For a 902 to 928 MHz whip antenna, design the radiating element that continues a feed lead about 34 mm long. It must hold itself on a plastic post, 3.69 mm in diameter and 3 mm high, and take a solder joint to the 1 mm lead that emerges from the post's top. The cover around it has a bore narrowing from 6.2 mm near the post to 5.1 mm some 56 mm higher, and may bend when knocked. Each antenna has to be trimmed by hand on an analyser before the cover goes on. 5,000 are made a year.

Trimming decides the form. A straight wire can only be cut shorter, while an open coil can be stretched or closed and brought back. It also flexes with the cover.

The coil is bent from 0.6 mm phosphor bronze, which is springy and solders well. Its mean diameter is 4.2 mm, seven times the wire, an easy bend. The outside is 4.8 mm, clear of the cover's bore.

Four close turns at 0.7 mm pitch form the foot. Their inside diameter is 3.6 mm, 0.09 mm under the post's, so they grip without glue. The lead is soldered to the last of them. Three turns at 5 mm pitch follow and do the tuning. The wire is 4 x 13.2 + 3 x 14.1 = 95 mm long, and the coil rises 17.8 mm between wire centres. The final match still has to be set on the first samples.

CAD program (FreeCAD, mm):

```python
"""Radiator."""

import FreeCAD as App
import Part
from FreeCAD import Vector

WIRE_D, COIL_R, COIL = 0.6, 2.1, [(4, 0.7), (3, 5)]  # turns and pitch: the foot that grips the post, the open coil

coils = []
z = 0
for turns, pitch in COIL:
    coil = Part.makeHelix(pitch, pitch * turns, COIL_R)
    coil.translate(Vector(0, 0, z))
    profile = Part.Wire(Part.makeCircle(WIRE_D / 2, Vector(COIL_R, 0, z), Vector(0, 1, 0)))
    coils.append(Part.Wire(coil.Edges).makePipeShell([profile], True, True))
    z += pitch * turns

radiator = coils[0].fuse(coils[1]).removeSplitter()

result = radiator
Part.show(result)
```
